Two fire hoses feed one water main on a robot. Design the piece where the two streams join. The datum is the point where the three axes meet, all in one plane.
- Stem: ends 40 ahead of the datum, and is welded to 304 stainless pipe 101.6 × 5.8.
- Branches: end 156 from the datum, 45 degrees to each side of straight aft, and are welded to elbows of the same section and steel.
- Flow 40 L/s a branch at 10 bar; test at 16 bar.
- Either hose may snag and pull with the full 3.5 kN, 141 beside the centreline.
- Each branch needs an M12 × 1.5 taper bleed screw on top.
- Outdoors, foul water, frost; 100 a year.

Made from pipe, this would be three mitred ends with a weld running through the crotch, the most stressed place. At 100 a year a pattern pays, so the fork is sand cast in 304 round a single core. It welds to its neighbours without a change of metal.

Outside and bore follow the pipes, 101.6 and 90, so the water meets no step. The 5.8 wall sees 1.6 × 90 / 11.6 = 12 MPa of hoop stress at test, away from the crotch. A snagged hose bends the stem with 3.5 × 0.141 = 0.49 kNm, or another 12 MPa.

A 5.8 wall is short for a taper thread. A boss on each branch, 122 from the datum, brings the metal there to 11 mm. The bosses also take the risers, with the gate at the stem and chills in the crotch and on the far flank. A bead 112 across runs round each end.

Left sharp, the outside walls would meet with no radius in the crotch and where the branches leave the stem. Cast steel tears in such corners as it cools, and a snagged hose then pulls on a notch. So the crotch has an outside radius of 8, and the corners beside the stem 5. Both run out on top and underneath, where the walls meet within 20 degrees of flat.

The beads are 12 wide and stop 14 from the ends. At 18, the stem's would stop 1 mm from its corners, and leave a groove there in place of the radius. The feet of beads and bosses are rounded by 3 on the pattern.

The part in FreeCAD (millimetres):

```python
"""Inlet fork."""

import math

import FreeCAD as App
import Part
from FreeCAD import Vector

FORK_ANGLE = 45
Y_STEM = 40
Y_BRANCH = 156
Y_D = 101.6
Y_BORE = 90
BEAD_D = 112
BEAD_WIDTH = 14
CROTCH_R = 8
CORNER_R = 5  # beside the stem
BLEED_AT = 122
BLEED_TOP = 56
ORIGIN = Vector(0, 0, 0)
UP = Vector(0, 0, 1)
DOWN = Vector(0, 0, -1)
FORE = Vector(-1, 0, 0)
SIDES = (-1, 1)


def polar(length, angle):
    return Vector(length * math.cos(math.radians(angle)), length * math.sin(math.radians(angle)), 0)


def facing(point, way):
    """The place at point whose z axis looks along way."""
    return App.Placement(point, App.Rotation(UP, way))


def outline(*points):
    """A flat face through the points."""
    return Part.Face(Part.makePolygon(list(points) + [points[0]]))


def turned(*points):
    """A turned piece about the z axis, its half section through (diameter, z)."""
    return outline(*[Vector(d / 2, 0, z) for d, z in points]).revolve(ORIGIN, UP, 360)


def fork_ways():
    """The direction and length of each branch and of the stem."""
    return [(polar(1, side * FORK_ANGLE), Y_BRANCH) for side in SIDES] + [(FORE, Y_STEM)]


def fork_legs(d):
    """The two branches and the stem, mitred to each other. They lie in the xy plane about the point where their axes meet; the stem points to -x."""
    mitre = 90 + FORK_ANGLE / 2
    sectors = [(-mitre, 0), (0, mitre), (mitre, 360 - mitre)]
    reach = 2 * Y_BRANCH
    legs = []
    for (way, length), (start, end) in zip(fork_ways(), sectors):
        leg = Part.makeCylinder(d / 2, length + 55, way * -55, way)
        sector = outline(ORIGIN, polar(reach, start), polar(reach, (start + end) / 2), polar(reach, end))
        sector.translate(Vector(0, 0, -d))
        legs.append(leg.common(sector.extrude(Vector(0, 0, 2 * d))))
    return legs


def fork_ends():
    return [facing(way * length, way) for way, length in fork_ways()]


def bleed_bosses():
    return [polar(BLEED_AT, side * FORK_ANGLE) + Vector(0, 0, BLEED_TOP) for side in SIDES]


def fork_webs():
    """Round bars bent through the corners between the legs; the inside of each bend is the corner's outside radius.
    They are a little thinner than the legs and lie 0.05 under their walls, so that their ends are buried."""
    tube, webs = Y_D / 2 - 0.5, []
    beside_stem = [(side * (90 + FORK_ANGLE / 2), 90 - FORK_ANGLE / 2, CORNER_R) for side in SIDES]
    for angle, half, radius in [(0, FORK_ANGLE, CROTCH_R)] + beside_stem:  # where the corner looks, and half the angle between its legs
        circle = Part.makeCircle(tube, Vector(radius + tube, 0, 0), Vector(0, 1, 0))
        web = Part.Face(Part.Wire(circle)).revolve(ORIGIN, UP, 180 - 2 * half)
        web.rotate(ORIGIN, UP, angle + 90 + half)
        web.translate(polar((Y_D / 2 + radius - 0.05) / math.sin(math.radians(half)), angle))
        webs.append(web)
    return webs


def fork_trim():
    """The bead at each end of the fork, and the boss on each branch. Their feet are drawn sharp, and rounded by 3 on the pattern."""
    rise, root = (BEAD_D - Y_D) / 2, Y_D - 2
    bead = turned((root, -1), (BEAD_D, -2 - rise), (BEAD_D, rise - BEAD_WIDTH), (root, -1 - BEAD_WIDTH))
    height = BLEED_TOP - (Y_BORE / 2 + 1)
    pads = [Part.makeCone(28 / 2, 22 / 2, height, point - Vector(0, 0, height)) for point in bleed_bosses()]
    return [bead.transformed(end.toMatrix()) for end in fork_ends()] + pads


outside, webs, bores = fork_legs(Y_D) + fork_trim(), fork_webs(), fork_legs(Y_BORE)
part = outside[0].multiFuse(outside[1:]).removeSplitter()
for web in webs:  # one by one, for they overlap inside the legs
    part = part.fuse(web).removeSplitter()
part = part.cut(bores)
part = part.cut([Part.makeCylinder(12 / 2, BLEED_TOP, point, DOWN) for point in bleed_bosses()])

result = part.removeSplitter()
Part.show(result)
```
